This part bolts a servomotor to its gearbox and carries the front bearing. Stations run rearward from the mounting face.

- Gearbox side: FF165, spigot 130 j6 x 3.5 forward, four 12 mm holes on a 165 mm circle at 45°.
- Shaft seal, 45 mm outside, from 1 to 8 mm.
- Bearing 6206, 62 mm outside, from 13 to 29 mm; held both ways.
- Shaft circlip in front of the bearing, from 11.5 to 13 mm, 38.6 mm across and about 40 mm when spread; it goes on from the front, through the seal's seat, once the flange is on the shaft.
- Stator housing: joint face at 13 mm, bore 130 H6, M8 threads at (±61, ±37.5), a 5 mm dowel at (38, -61) standing 4 mm out.
- Coil ends, with their insulation, begin at 20.5 mm and leave a clear circle of 86 mm inside them; the rotor's 74 mm end ring begins at 38 mm.

The bearing brings 942 N radially and up to 430 N axially; peak torque is 48 N m. Bearing seat and housing register must agree within 0.02 mm. Oil may stand against the front. Build rate: 3,000 a year.

A bearing carrier with a deep hub and ribs suits gravity die casting in A356: the shape comes from the die, and turning finishes the seats.

The plate is 145 mm square and 13 mm thick. A dish in front leaves a 7 mm web, stiffened behind by six 5 mm ribs. They end at 17 mm, 3.5 mm short of the coil insulation. The hub, 74 mm across at its end, passes inside the coils and leaves 6 mm of wall round the bearing. A shoulder at 13 mm and a circlip groove at 29 mm hold the outer ring both ways.

The rear register is 130 js6, 7 mm long, with an O-ring groove that keeps out oil coming through the screw holes. It does not stop that oil from weeping outward: beside each screw hole only 2.5 mm of joint face parts it from the open air, and left bare it would let oil through. So the joint face is coated with anaerobic flange sealant, all round the screw holes, when the flange is fitted to the housing. The screws are tightened while the sealant is wet, so that the faces still meet metal to metal.

The M8 heads must sink below the mounting face, so their 15 mm counterbores go 8.5 mm deep. They nick the spigot by about 1 mm at four places, which I accept.

The model, in CadQuery:

```python
"""Front flange."""

import math
import cadquery as cq

FLANGE_W = 145
FLANGE_T = 13  # the joint face at its back gets anaerobic flange sealant, all round the screw holes
FLANGE_CORNER_D = 190
SPIGOT_D = 130
SPIGOT_H = 3.5
MOUNT_PCD = 165
MOUNT_HOLE_D = 12
DISH_RIM_D = 112
DISH_FLOOR_D = 94
DISH_FLOOR_X = 3
SEAL_BOSS_D = 52
SEAL_BOSS_X = 0.5  # behind the mounting face, clear of a pinion on the shaft's shoulder
FLANGE_WEB_X = 10  # back of the web
FLANGE_HUB_D = 74
FLANGE_HUB_X = 36
RIB_COUNT, RIB_T, RIB_X = 6, 5, 17  # ribs behind the web
TIE_Y, TIE_Z = 61, 37.5
TIE_HOLE_D = 9
TIE_SINK_D, TIE_SINK_DEPTH = 15, 8.5
DOWEL_D = 5
DOWEL_IN = 7
DOWEL_PLAY = 0.1
FRONT_DOWEL = (38, -61)
REGISTER_L, REGISTER_BORE, REGISTER_PLAY = 7, 120, 0.12
SHIELD_PLAY = 0  # the flange carries a bearing, so its register is js6 in an H6 bore
ORING_GROOVE_W = 2.7
ORING_GROOVE_DEPTH = 1.6
LEAD_IN = 0.5
CAST_R = 2
CAST_DRAFT = 2
HOUSING_BORE = 130
BOX_DRAFT = 1
SEAL_D = 45
SEAL_W = 7
SEAL_X = SEAL_BOSS_X + LEAD_IN + SEAL_W  # the seal's seat
FRONT_BEARING, FRONT_BEARING_X = (30, 62, 16), 13  # 6206
BORE_CLIP = (65, 2, 7.3, 5.5)  # DIN 472 62
BORE_CLIP_PLAY = 0.15


def polar(r, angle):
    return r * math.cos(math.radians(angle)), r * math.sin(math.radians(angle))


def circle_of(pcd, count, start=0):
    return [polar(pcd / 2, start + k * 360 / count) for k in range(count)]


def lean(height, degrees):
    return height * math.tan(math.radians(degrees))


TIES = [(i * TIE_Y, j * TIE_Z) for i in (-1, 1) for j in (-1, 1)]
MOUNTS = circle_of(MOUNT_PCD, 4, 45)


def outline(points):
    """A closed sketch through (u, v) or (u, v, corner radius)."""
    corners = [p[:2] for p in points]
    sketch = cq.Sketch().polygon(corners + corners[:1])
    for u, v, radius in [p for p in points if len(p) == 3]:
        sketch = sketch.reset().vertices(cq.selectors.NearestToPointSelector((u, v, 0))).fillet(radius)
    return sketch.reset()


def turned(points):
    """A half section on XZ, revolved about Z."""
    return cq.Workplane("XZ").placeSketch(outline(points)).revolve(360, (0, 0, 0), (0, 1, 0))


def drilled(d, depth):
    """A blind hole into -z, with the drill's point."""
    return turned([(0, 0), (d / 2, 0), (d / 2, -depth), (0, -depth - lean(d / 2, 20))])


def register(d, z, way, length=REGISTER_L, play=REGISTER_PLAY):
    """A spigot's outside from its shoulder at z to its tip, with O-ring groove and lead-in."""
    r, a, b = (d - play) / 2, (length - ORING_GROOVE_W) / 2, (length + ORING_GROOVE_W) / 2
    floor = d / 2 - ORING_GROOVE_DEPTH
    return [(u, z + way * v) for u, v in [(r, 0), (r, a), (floor, a), (floor, b), (r, b), (r, length - LEAD_IN), (r - LEAD_IN, length)]]


def flange_bore():
    """From the hub's end to the front: circlip groove, bearing seat, seal seat."""
    r, clip = FRONT_BEARING[1] / 2, FRONT_BEARING_X + FRONT_BEARING[2]
    groove = clip + BORE_CLIP[1] + BORE_CLIP_PLAY
    rear = [(r + LEAD_IN, FLANGE_HUB_X), (r, FLANGE_HUB_X - LEAD_IN), (r, groove), (BORE_CLIP[0] / 2, groove), (BORE_CLIP[0] / 2, clip), (r, clip),
            (r, FRONT_BEARING_X), (r - 4, FRONT_BEARING_X), (r - 4, FRONT_BEARING_X - 3), (SEAL_D / 2 - 2, FRONT_BEARING_X - 3)]
    return rear + [(SEAL_D / 2 - 2, SEAL_X), (SEAL_D / 2, SEAL_X), (SEAL_D / 2, SEAL_BOSS_X + LEAD_IN), (SEAL_D / 2 + LEAD_IN, SEAL_BOSS_X)]


FLANGE_FRONT = [(SEAL_BOSS_D / 2, SEAL_BOSS_X), (SEAL_BOSS_D / 2 + 1, DISH_FLOOR_X, CAST_R), (DISH_FLOOR_D / 2, DISH_FLOOR_X, CAST_R), (DISH_RIM_D / 2, -SPIGOT_H),
                (SPIGOT_D / 2 - LEAD_IN, -SPIGOT_H), (SPIGOT_D / 2, LEAD_IN - SPIGOT_H), (SPIGOT_D / 2, 0)]
FLANGE_RING_X = FLANGE_T + REGISTER_L
FLANGE_HOLLOW = [(REGISTER_BORE / 2, FLANGE_RING_X), (REGISTER_BORE / 2 - lean(FLANGE_RING_X - FLANGE_WEB_X, CAST_DRAFT), FLANGE_WEB_X, CAST_R),
                 (FLANGE_HUB_D / 2 + lean(FLANGE_HUB_X - FLANGE_WEB_X, CAST_DRAFT), FLANGE_WEB_X, CAST_R), (FLANGE_HUB_D / 2, FLANGE_HUB_X)]


def flange_plate(front, back):
    """The square plate as cast, widest at its back."""
    squares = []
    for z in (front, back):
        less = lean(FLANGE_T - z, BOX_DRAFT)
        square = (
            cq.Sketch()
            .rect(FLANGE_W - 2 * less, FLANGE_W - 2 * less)
            .circle(FLANGE_CORNER_D / 2 - less, mode="i")
            .vertices()
            .fillet(2 * CAST_R)
            .reset()
        )
        squares.append(square.moved(cq.Location((0, 0, z))))
    return cq.Workplane("XY").placeSketch(*squares).loft(ruled=True)


def flange_ribs():
    root = RIB_T / 2 + lean(RIB_X - FLANGE_WEB_X, 2 * CAST_DRAFT)
    side = [(root + 2 * CAST_R, FLANGE_WEB_X - 0.5), (root, FLANGE_WEB_X + 0.3, CAST_R), (RIB_T / 2, RIB_X, 1)]
    section = side + [(-u, *rest) for u, *rest in side[::-1]]
    rib = (
        cq.Workplane("YZ", origin=(FLANGE_HUB_D / 2 - 1, 0, 0))
        .placeSketch(outline(section))
        .extrude((REGISTER_BORE - FLANGE_HUB_D) / 2 + 2)
    )
    return [rib.rotate((0, 0, 0), (0, 0, 1), k * 360 / RIB_COUNT) for k in range(RIB_COUNT)]


flange = flange_plate(0, FLANGE_T).cut(cq.Workplane("XY").circle(REGISTER_BORE / 2 + 1).extrude(FLANGE_T))
flange = flange.union(turned(flange_bore() + FLANGE_FRONT + register(HOUSING_BORE, FLANGE_T, 1, play=SHIELD_PLAY) + FLANGE_HOLLOW))
for rib in flange_ribs():
    flange = flange.union(rib)

back_face = cq.Workplane("XY", origin=(0, 0, FLANGE_T))
front_face = cq.Workplane(cq.Plane(origin=(0, 0, -SPIGOT_H), xDir=(1, 0, 0), normal=(0, 0, -1)))
flange = flange.copyWorkplane(back_face).pushPoints(MOUNTS).hole(MOUNT_HOLE_D)
flange = flange.copyWorkplane(front_face).pushPoints(TIES).cboreHole(TIE_HOLE_D, TIE_SINK_D, SPIGOT_H + TIE_SINK_DEPTH)
flange = flange.cut(drilled(DOWEL_D + DOWEL_PLAY, DOWEL_IN).translate((*FRONT_DOWEL, FLANGE_T)))

result = flange
```
